Two leaf chains hoist the hammer of a post driver. Each end is held by an M16 anchor bolt, and this part ties the bolt to a steel plate. With four on a machine, we need 480 a year.

The bolt runs parallel to the plate, 15 mm in front of its face. It pulls along its own axis with up to 19 kN, and its 24 mm nut must seat squarely. Some bolts are adjusted to even the chains, so they have to slide freely.

A hoist cylinder of Ø87 stands close by. Its axis is parallel to the bolt, 63 mm in front of the plate and 56 mm to the side of the bolt. Its valve block reaches to 37 mm in front of the plate, and one of the four parts passes it as the hammer rises. Neither barrel nor valve block must be touched. The pull comes and goes with every post.

A 30 mm square bar puts a central hole exactly 15 mm from the plate when one side lies flat on it. So the part is S355 square bar, sawn to 50 mm, drilled through at 17.5 mm and welded on.

The 30 mm end gives the 24 mm nut a full seat and leaves 6 mm of wall beside the hole. The block's nearest corner stays about 9 mm from the cylinder's barrel, and its front face passes the valve block with 7 mm to spare.

Length is there for the welds. The pull acts 15 mm off the plate, so 19 kN also tips the block with 285 N m. Two welds along its 50 mm sides, with a 4 mm throat, see about 48 MPa in shear and 86 MPa from tipping. A shorter block would raise the second figure with the inverse square of its length.

The part in FreeCAD (millimetres):

```python
"""Anchor block."""

import FreeCAD as App
import Part
from FreeCAD import Vector

CLEAR = {4: 4.5, 6: 6.6, 8: 9, 10: 11, 12: 13.5, 16: 17.5, 20: 22}
ANCHOR_BLOCK = 30
ANCHOR_BLOCK_H = 50

w = ANCHOR_BLOCK
h = ANCHOR_BLOCK
thickness = ANCHOR_BLOCK_H
d = CLEAR[16]
points = [(0, 0)]

plate = Part.makeBox(w, h, thickness, Vector(-w / 2, -h / 2, -thickness / 2))
for x, y in points:
    plate = plate.cut(Part.makeCylinder(d / 2, thickness + 2, Vector(x, y, -thickness / 2 - 1)))

result = plate
Part.show(result)
```
